- Carries a servo motor's rotor, output and encoder disc; 60,000 a year.
- Stations in mm from the mounting face, positive into the motor.
- Output: 19 h6 from -35; keyway 6 P9, 25 long, 3.5 deep; M5 thread 10 deep in a centre.
- Seal for a 20 mm shaft: -2.7 to 1.3.
- Bearings: 20 x 42 x 12 at 5 to 17, fitted from the output end; 15 x 32 x 9 at 91.5 to 100.5, followed by a 15 x 1 circlip.
- Rotor core: bore 22, 27 to 72, with two opposite tabs 4 wide and 1 high; 3 mm plates of the same bore at both its ends.
- Encoder hub: 8 mm bore, 12.5 long, standing on a face at 103; its set screw at 112.5, in line with one of the core's tabs, since the disc's pole tracks must match the magnets.
- Loads at -17.5: 392 N radial and 147 N axial in service, 686 N radial while fitting. Torque 7.1 N m; up to 4500 r/min.

Every seat must run true to one axis, so the shaft is turned from C45 with stock, then ground between centres in its two ends. C45 also lets the seal's track be induction hardened.

Diameters step so that parts slide on from both ends. The seal track is 19.96 mm and lets the front bearing pass to its 20.005 mm seat. A 25 mm collar stops that bearing on one side and the rotor on the other. The core presses onto a 22.03 mm knurl. Two grooves take its tabs, and run out over the 19 mm waist. The rear seat is 15.005 mm, the tail 7.98.

At 686 N the moment in the groove at the back of the front bearing's seat is 18.5 N m. On 19.6 mm that makes 25 MPa, so the neighbours set the sizes, not strength. Grooves at the ground shoulders let the wheel run out. A flat 0.5 mm deep on the tail takes the set screw.

The part in build123d (millimetres):

```python
"""Shaft."""

import math
from build123d import *

LEAD_IN = 0.5
FLANGE_T = 8
NECK = 2
PILOT_H = 3
FRAME_AT, FRAME_L = FLANGE_T + NECK, 89
FRAME_END = FRAME_AT + FRAME_L
FRONT_BEARING, REAR_BEARING = (20, 27, 42, 12), (15, 20.4, 32, 9)
FRONT_BEARING_AT, REAR_BEARING_AT = 5, 91.5
CLIP_GROOVE = 14.3
CLIP_SLOT = 1.1
BRACKET_T = 4
BRACKET_END = FRAME_END + BRACKET_T
STACK_AT, STACK_L = 27, 45
STACK_END = STACK_AT + STACK_L
CORE_BORE, CORE_FIT = 22, 0.03  # on a straight knurl
TAB_W, TAB_H, TAB_PLAY = 4, 1, 0.1  # two opposite tabs clock the core on the shaft and leave it in balance
PLATE_T = 3
SHAFT_D, SHAFT_OUT, H6 = 19, 35, 0.01
KEY_W = 6
KEYWAY_L = 25
KEYWAY_DEPTH = 3.5
KEYWAY_W = 5.96
END_THREAD, END_THREAD_L, END_CENTRE_D = 5, 10, 6.5
SEAL_TRACK_D, BEARING_FIT = 19.96, 0.005  # both bearing seats are k5
COLLAR_D, WAIST_D, TAIL_D, TAIL_PLAY, TAIL_L = 25, 19, 8, 0.02, 12.5
RELIEF_W, RELIEF_DEPTH, KNURL_RELIEF_W = 1.5, 0.2, 1  # run-outs for the grinding wheel and the knurl
FLAT_DEPTH, FLAT_L = 0.5, 6
MAX_Z = (Align.CENTER, Align.CENTER, Align.MAX)


def section(points):
    """A closed half section of (radius, height) points, to be revolved about z."""
    with BuildSketch(Plane.XZ) as sketch:
        with BuildLine():
            Polyline(*points, close=True)
        make_face()
    return sketch.sketch


def lean(height, degrees):
    return height * math.tan(math.radians(degrees))


TAP_RUN_OUT = 2.5


def blind_thread(d, core, depth):
    """A tapped hole from z = 0 down: the thread, the plain hole beyond it and the drill's point."""
    with BuildPart() as hole:
        revolve(section([(0, 0), (d / 2, 0), (d / 2, -depth), (core / 2, -depth), (core / 2, -depth - TAP_RUN_OUT), (0, -depth - TAP_RUN_OUT - lean(core / 2, 20))]), Axis.Z)
    return hole.part


CORE_SEAT_AT = STACK_AT - PLATE_T
CORE_SEAT_END = STACK_END + PLATE_T + 1.5
TAB_GROOVE_W, TAB_GROOVE_FLOOR, TAB_GROOVE_AT = TAB_W + TAB_PLAY, CORE_BORE / 2 - TAB_H - 2 * TAB_PLAY, STACK_AT - LEAD_IN
FRONT_SHOULDER = FRONT_BEARING_AT + FRONT_BEARING[3]
CLIP_AT = REAR_BEARING_AT + REAR_BEARING[3]
SHAFT_END = BRACKET_END + TAIL_L
CENTRE_D = 3  # centre hole in the tail
GROUND = [(SHAFT_D - H6, -SHAFT_OUT, -PILOT_H - LEAD_IN), (SEAL_TRACK_D, -PILOT_H - LEAD_IN, FRONT_BEARING_AT - 1), (FRONT_BEARING[0] + BEARING_FIT, FRONT_BEARING_AT - 1, FRONT_SHOULDER - RELIEF_W),
          (REAR_BEARING[0] + BEARING_FIT, REAR_BEARING_AT + RELIEF_W, BRACKET_END), (TAIL_D - TAIL_PLAY, BRACKET_END + RELIEF_W, SHAFT_END)]
GROOVES = [(FRONT_BEARING[0] - 2 * RELIEF_DEPTH, FRONT_SHOULDER - RELIEF_W, FRONT_SHOULDER), (CORE_BORE - 2 * RELIEF_DEPTH, CORE_SEAT_AT, CORE_SEAT_AT + KNURL_RELIEF_W),
           (REAR_BEARING[0] - 2 * RELIEF_DEPTH, REAR_BEARING_AT, REAR_BEARING_AT + RELIEF_W), (CLIP_GROOVE, CLIP_AT, CLIP_AT + CLIP_SLOT), (TAIL_D - 2 * RELIEF_DEPTH, BRACKET_END, BRACKET_END + RELIEF_W)]


def shaft_outside(stock=0.0):
    """The shaft's outside without its grooves, from the tip to the tail, with stock on the ground rounds."""
    end, track, front, rear, tail = (d / 2 + stock for d, _, _ in GROUND)
    collar, core, waist, c = COLLAR_D / 2, (CORE_BORE + CORE_FIT) / 2, WAIST_D / 2, LEAD_IN
    return [(end - c - stock, -SHAFT_OUT), (end, c + stock - SHAFT_OUT), (end, -PILOT_H - c), (track, c - PILOT_H), (track, FRONT_BEARING_AT - 1), (front, FRONT_BEARING_AT - c), (front, FRONT_SHOULDER),
            (collar, FRONT_SHOULDER), (collar, CORE_SEAT_AT), (core, CORE_SEAT_AT), (core, CORE_SEAT_END - 1), (core - 0.4, CORE_SEAT_END), (waist, CORE_SEAT_END), (waist, REAR_BEARING_AT),
            (rear, REAR_BEARING_AT), (rear, BRACKET_END - 0.3 - stock), (rear - 0.3 - stock, BRACKET_END), (tail, BRACKET_END), (tail, SHAFT_END - c - stock), (tail - c - stock, SHAFT_END)]


with BuildPart() as shaft:
    revolve(section([(0, -SHAFT_OUT), *shaft_outside(), (0, SHAFT_END)]), Axis.Z)
    for d, start, end in GROOVES:
        revolve(section([(d / 2, start), (COLLAR_D, start), (COLLAR_D, end), (d / 2, end)]), Axis.Z, mode=Mode.SUBTRACT)
    with Locations(Location((0, 0, -SHAFT_OUT), (180, 0, 0))):
        add(blind_thread(END_THREAD, 4.2, END_THREAD_L), mode=Mode.SUBTRACT)
        Cone(0, END_CENTRE_D / 2, lean(END_CENTRE_D / 2, 60), align=MAX_Z, mode=Mode.SUBTRACT)
    with Locations((0, 0, SHAFT_END)):
        Cone(0, CENTRE_D / 2, lean(CENTRE_D / 2, 60), align=MAX_Z, mode=Mode.SUBTRACT)
    with BuildSketch(Plane.YZ.offset(SHAFT_D / 2 - KEYWAY_DEPTH)):
        with Locations((0, -SHAFT_OUT)):
            SlotOverall(2 * KEYWAY_L, KEYWAY_W, rotation=90)
    extrude(amount=KEY_W, mode=Mode.SUBTRACT)
    for turn in (0, 180):  # grooves for the core's tabs
        with BuildSketch(Plane.YZ.rotated((0, 0, turn)).offset(TAB_GROOVE_FLOOR)):
            with Locations((0, CORE_SEAT_END)):
                SlotCenterToCenter(2 * (CORE_SEAT_END - TAB_GROOVE_AT), TAB_GROOVE_W, rotation=90)
        extrude(amount=TAB_W, mode=Mode.SUBTRACT)
    with Locations((TAIL_D / 2 - FLAT_DEPTH, 0, SHAFT_END)):
        Box(TAIL_D, TAIL_D, FLAT_L, align=(Align.MIN, Align.CENTER, Align.MAX), mode=Mode.SUBTRACT)

result = shaft.part
```
